- Fixed lower part of a music stand's telescoping column; 20,000 a year, for damp rooms and vans.
- Datum: the level of three brace pivots near the lower end, 120° apart. Each is a blind rivet with a 4 mm body and a 6 mm shoulder that seats on the outside. Inside, the rivets reach 3 mm above the datum.
- A leg hub with a 30.4 mm bore slides on the outside, from 71 to 345 mm above the datum.
- A stop pin is welded on the outside 69.5 mm above the datum; the bore behind it must stay smooth.
- The inner column travels 406 mm inside. Its lowest 50 mm carry guides of 27.5 mm diameter, which stay inside at full height and clear the rivets at the lowest.
- A slit collar with a 30.16 mm bore, 26 mm deep, sits on the upper end; it can spread a little to go on, and a screw clamps it.
- Loads: 75 N from a brace, 7 N·m of bending, 1,250 N from the hub's clamping pad.

The hub and the collar call for a smooth round outside, and the guides for a smooth round bore, so this is stock welded steel tube with the inside weld bead removed, sawn to length. Plain welded tube keeps that bead, which can use up the guides' 0.5 mm of clearance. At 30 mm outside, a powder coat of 0.07 mm a face makes it 30.14 mm: it just enters the collar and slides in the hub. A 1 mm wall leaves a 28 mm bore, 0.5 mm over the guides. Bending is no concern: 7 N·m over a section modulus of 640 mm³ is 11 MPa.

The length adds up from the datum: 3 mm of rivet, 3 mm of clearance, 406 mm of travel and 50 mm of guides make 462 mm. Another 8 mm below the datum keeps metal round the rivet holes, for 470 mm in all.

The three 4.3 mm holes go through one wall each and are drilled in a jig. There are no threads, since a 1 mm wall would hold only one turn of an M6.

CAD program (OpenSCAD, mm):

```openscad
// Lower tube. Its lower end is at z = 0, and the brief's datum at z = BRACE_HOLE_Z.

$fn = 96;

BLIND_HOLE = 4.3;
LEG_WAYS = [for (k = [0:2]) -114 + 120 * k];
LOWER_D = 30;
LOWER_WALL = 1;
LOWER_L = 470;
BRACE_HOLE_Z = 8;

module tube(d, wall, length, holes) {
    difference() {
        linear_extrude(length)
            difference() {
                circle(d = d);
                circle(d = d - 2 * wall);
            }
        for (hole = holes) {
            size = hole[0];
            z = hole[1];
            way = hole[2];
            translate([0, 0, z])
                rotate([0, 90, way])
                    cylinder(d = size, h = d);
        }
    }
}

tube(LOWER_D, LOWER_WALL, LOWER_L,
     [for (way = LEG_WAYS) [BLIND_HOLE, BRACE_HOLE_Z, way + 90]]);
```
